Four motor bridges chop the current of a battery that reaches 16.8 V when full, each with peaks of 40 A. Something has to absorb the voltage spikes right where the battery leads join the speed controller.

The datum is the board's centre, on its upper face. Two plated 0.9 mm holes are ready at (−26, ±2.5), through a board 2 mm thick. The battery leads, 4.6 mm over their insulation, rise straight up at (−22.3, ±5), plus at y = −5 and minus at y = +5. The board ends at x = −27.4, and the space beyond it is free. A shrunk sleeve will later bind the part to the leads, which steadies it against vibration and crashes. We use 500 a year.

I choose a bought low-ESR electrolytic capacitor, 1000 µF at 35 V. That rating is twice the full battery voltage, which leaves room for the spikes. Its can is 10 mm across and 20 mm long.

Standing directly over its holes it would collide with the leads: the axes would be 6.2 mm apart, and the two radii add up to 7.3 mm. The 0.6 mm legs are therefore cranked 3 mm outward, which puts the can's axis at x = −29 and leaves 1 mm to each lead. The can overhangs the board's edge, where there is room.

It stands 3.2 mm off the board so that the crank fits beneath it, at half that height. The usual rule is at least 0.8 mm of straight leg below the can, to spare the rubber seal. With bends of 0.8 mm radius this rise leaves just that, 3.2 − 1.6 − 0.8 = 0.8 mm, where a rise of 2.3 mm would leave only 0.35 mm. The legs keep their own 5 mm pitch and come out 0.8 mm below the board for soldering. The leg marked minus on the can goes into the hole at y = +2.5, on the minus lead's side, and the plus leg into the other. This must be settled before the legs are bent, for a reversed electrolytic can burst. The scored vent faces up, away from the board.

CAD program (build123d, mm):

```python
"""Capacitor. The origin is on the can's axis, at (-29, 0) from the board's centre; z = 0 is the board's upper face."""

from build123d import *

ESC_T = 2
CAP_D, CAP_L, CAP_X, CAP_LEG_D, CAP_LEG_PITCH, CAP_RISE = 10, 20, -29, 0.6, 5, 3.2  # the rise keeps 0.8 mm of each leg straight below the seal
CAP_HOLE_X = -26


def outline(corners, plane=Plane.XY):
    """A face through corners (x, y, radius)."""
    with BuildSketch(plane) as sketch:
        with BuildLine():
            Polyline([c[:2] for c in corners], close=True)
        make_face()
        for x, y, r in corners:
            if r:
                fillet(sketch.vertices().sort_by_distance((x, y, 0))[0], r)
    return sketch.sketch


r, top, reach = CAP_D / 2, CAP_RISE + CAP_L, CAP_HOLE_X - CAP_X
with BuildPart() as cap:
    revolve(outline([(0, CAP_RISE, 0), (r, CAP_RISE, 0.6), (r, CAP_RISE + 1.6, 0), (r - 0.5, CAP_RISE + 2.3, 0.5), (r, CAP_RISE + 3, 0), (r, top, 0.6),
                     (r - 1.2, top, 0), (r - 1.2, top - 0.2, 0), (0, top - 0.2, 0)], Plane.XZ))
    with Locations((0, 0, top - 0.2)):  # the scored vent
        Box(6, 0.3, 0.3, mode=Mode.SUBTRACT)
        Box(0.3, 6, 0.3, mode=Mode.SUBTRACT)
    for y in (-CAP_LEG_PITCH / 2, CAP_LEG_PITCH / 2):
        with BuildLine() as leg:
            FilletPolyline((0, y, CAP_RISE + 0.5), (0, y, CAP_RISE / 2), (reach, y, CAP_RISE / 2), (reach, y, -ESC_T - 0.8), radius=0.8)
        with BuildSketch(Plane((0, y, CAP_RISE + 0.5))):
            Circle(CAP_LEG_D / 2)
        sweep(path=leg.wire())

result = cap.part
```
